The open end of a motor's rotor needs a rim that covers the ends of its magnets and holds them evenly spaced while their glue sets.

Datum: the magnets' end plane, flush with the end of the steel ring round them.

- Steel ring: 103.9 mm bore, 107 mm outside.
- 42 magnets at equal steps, 6.2 mm wide with parallel sides and 1.5 mm thick, inner faces at radius 50.4 mm. Their far ends are already located.
- A fixed core of 100 mm diameter stands inside, up to the datum.
- The arm that carries the motor passes 7.5 mm above the datum.
- The rotor turns at up to 4,000 rpm, in wet mist.
- It goes on after the magnets, along the axis, in one push.
- 200,000 a year.

Forty-two gaps have to be set at once, so the rim carries 42 fingers and is moulded in one piece. PA6-GF30 is stiff enough for slender fingers and is not magnetic, so it does not short neighbouring poles.

Between the magnets' parallel sides the gap is 1.37 mm where the fingers are nearest the axis. A finger is 1.25 mm wide at its root, which leaves 0.06 mm a side. It is 3 mm long, and its last millimetre narrows to 0.6 mm so that all 42 find their gaps in one push. Each is 1.2 mm thick and stays 0.1 mm off the steel ring.

The rim is 1.2 mm high. Its inner edge, at radius 50.6 mm, is 0.2 mm behind the magnets' faces and so stays out of the air gap. Outside it measures 106.8 mm, just within the steel ring.

The model, in CadQuery:

```python
"""Magnet spacer. The rim of the rotor's open end: it covers the magnets' ends, and its pointed fingers set them evenly apart."""

import cadquery as cq

STATOR_D = 100
CAN_D = 107
LIP_T = 1.2
LIP_IN_R = 50.6
POLES = 42
AIR_GAP = 0.4
MAGNET_T = 1.5
MAGNET_GLUE = 0.05
MAGNET_R = STATOR_D / 2 + AIR_GAP
CAN_BORE = 2 * (MAGNET_R + MAGNET_T + MAGNET_GLUE)
FINGER_W, FINGER_T, FINGER_H, FINGER_PLAY, FINGER_TIP = 1.25, 1.2, 3, 0.1, (0.6, 1)  # the tip's width and length


def turned(profile):
    """The half section (r, z) of a round piece."""
    return cq.Workplane("XZ").polyline(profile).close()


r, (tip_w, tip_l) = CAN_D / 2 - 0.1, FINGER_TIP
finger = (
    cq.Workplane("XY")
    .rect(FINGER_T, FINGER_W)
    .workplane(offset=tip_l - FINGER_H)
    .rect(FINGER_T - 0.1, FINGER_W - 0.05)
    .workplane(offset=-tip_l)
    .rect(FINGER_T - 0.4, tip_w)
    .loft(ruled=True)
)
fingers = (
    cq.Workplane("XY")
    .polarArray(CAN_BORE / 2 - FINGER_PLAY - FINGER_T / 2, 180 / POLES, 360, POLES)
    .eachpoint(lambda loc: finger.val().moved(loc))
)
spacer = (
    turned([(LIP_IN_R, 0), (r, 0), (r - 0.05, LIP_T - 0.3), (r - 0.35, LIP_T), (LIP_IN_R + 0.35, LIP_T), (LIP_IN_R + 0.05, LIP_T - 0.3)])
    .revolve(360, (0, 0, 0), (0, 1, 0))
    .union(fingers)
)

result = spacer
```
